- Closes an unused PCIe card slot at the rear of a server, while letting warm air out.
- Takes the place of a standard card bracket, 120 x 18.42 mm; slots are 20.32 apart.
- Datum: the ledge face that the bracket's tab screws to, and the inner face of the rear wall.
- Wall opening: from 9 to 111 mm from the ledge, 12.6 high, centred on the slot.
- Screw: M3 into the ledge, 6.5 behind the wall's inner face, on the slot's centre line.
- Far end: slips into a 0.8 mm gap between the wall and an inner flange, which has two screws of its own, reached from the rear. The flange overlaps the last 4.2 mm: 2.2 mm flat, the rest its rounded bend. At the top slot it ends 1.2 mm above the centre line.
- Must earth to bare zinc-coated steel and keep fingers out.
- Load: handling only.
- Three per server, 600,000 a year.

The standard fixes the outline; the sheet and the vents are mine to choose. I use 0.8 mm galvanised steel, which fills the gap at the far end and touches the chassis metal to metal. That leaves no play, and sheet can run a few hundredths over, so the flange's two screws are loosened to fit the cover and tightened after it. A progressive die pierces, blanks and bends it.

The long face lies against the inside of the wall. Its far end narrows to a 10.2 mm tongue, which the gap holds (at the top slot, 6.3 mm of its width), so one screw is enough. The other end bends 90° into a tab 13 mm wide with a 3.6 mm hole. The tab is narrower than the face, so neighbours at 20.32 mm pitch stay well apart at the screws.

The vents are 63 holes of 3 x 2.7 mm, three rows of 21. They open 63 x 8.1 = 510 mm², about 40% of the wall opening behind them. The webs between them are 1 mm, a little more than the sheet's thickness, and the holes are too small for a finger.

The part in CadQuery (millimetres):

```python
"""Slot cover. PCIe bracket, 120 x 18.42, vented.

x and y count from the server's origin: the ledge face is x = 203, the wall's
inner face y = 679, and +y points out of the rear. The slot's centre line is z = 0.
"""

import cadquery as cq

T, BEND = 1, 1  # the rear wall's thickness, and the cover's inside bend radius
REAR = 680
SIDES = (-1, 1)
SLOT_TAB_X, SLOT_T, SLOT_SCREW_Y, SLOT_X = 203, 0.8, 685.5, (92, 194)

face, tab = REAR - T - SLOT_T, SLOT_TAB_X + SLOT_T
top = SLOT_SCREW_Y + 4.5

# Bent sheet
cover = (
    cq.Workplane("XY")
    .polyline([
        (tab - 120, face),
        (tab, face),
        (tab, top),
        (tab - SLOT_T, top),
        (tab - SLOT_T, face + SLOT_T),
        (tab - 120, face + SLOT_T),
    ])
    .close()
    .extrude(9.21, both=True)
    .edges("|Z and >X and <Y")
    .fillet(BEND + SLOT_T)
    .edges(cq.selectors.NearestToPointSelector((tab - SLOT_T, face + SLOT_T, 0)))
    .fillet(BEND)
)

# Notches beside the tongue
notches = (
    cq.Workplane("XZ", origin=(0, face, 0))
    .pushPoints([(tab - (120 + 112.7) / 2, s * (5.1 + 9.21) / 2) for s in SIDES])
    .rect(120 - 112.7, 9.21 - 5.1)
    .extrude(-SLOT_T)
)

# Vents
vents = (
    cq.Workplane("XZ", origin=(sum(SLOT_X) / 2, face, 0))
    .rarray(4, 3.7, 21, 3)
    .rect(3, 2.7)
    .extrude(-SLOT_T)
)

# Narrowed screw tab and its hole
tab_sides = (
    cq.Workplane("YZ", origin=(tab - 5, 0, 0))
    .pushPoints([((face + REAR + 12) / 2, s * (6.5 + 9.21) / 2) for s in SIDES])
    .rect(REAR + 12 - face, 9.21 - 6.5)
    .extrude(5)
)
screw_hole = (
    cq.Workplane("YZ", origin=(tab - 5, SLOT_SCREW_Y, 0))
    .circle(3.6 / 2)
    .extrude(5)
)

result = cover.cut(notches).cut(vents).cut(tab_sides).cut(screw_hole)
```
